Each sprung drive unit of the robot slides on two upright posts, and needs a soft stop where its downward travel ends. Datum: the top of the base plate that the posts stand on.

The post is 11.8 mm in diameter. Above the plate, a plastic bush with a 20 mm flange slides on it. At rest the flange is 18 mm above the plate; it must be stopped after dropping 10 mm. When the robot is lifted, each stop carries about 46 N from the spring and the unit's weight, and a light knock as it lands. Mop water can reach the place. The stop should stay put during assembly, before the unit comes down on it. Four in each robot, 800 a year.

The stop fills what is left under the flange: 18 - 10 = 8 mm. A ring of EPDM rubber round the post does it, cut from tube, so it needs no mould. EPDM doesn't mind water.

I make the outside 20 mm, the same as the flange, so the whole flange lands on rubber. That leaves about 205 mm² to carry 46 N, or 0.22 MPa, and the ring gives by only a fraction of a millimetre.

The bore is 11.5 mm on the 11.8 mm post. This slight stretch grips the post, so the ring stays where it is pushed and needs no glue.

The part in FreeCAD (millimetres):

```python
"""Buffer."""

import FreeCAD as App
import Part
from FreeCAD import Vector

SKIRT_Z = 25
WHEEL_D = 150
CARRIAGE_H = 62
POST_D = 12
BUSH_FLANGE = 1
DROOP = 10
BUFFER_D, BUFFER_BORE, BUFFER_T = 20, POST_D - 0.5, WHEEL_D / 2 - CARRIAGE_H / 2 - BUSH_FLANGE - DROOP - SKIRT_Z

outside = Part.makeCylinder(BUFFER_D / 2, BUFFER_T)
bore = Part.makeCylinder(BUFFER_BORE / 2, BUFFER_T)

result = outside.cut(bore)
Part.show(result)
```
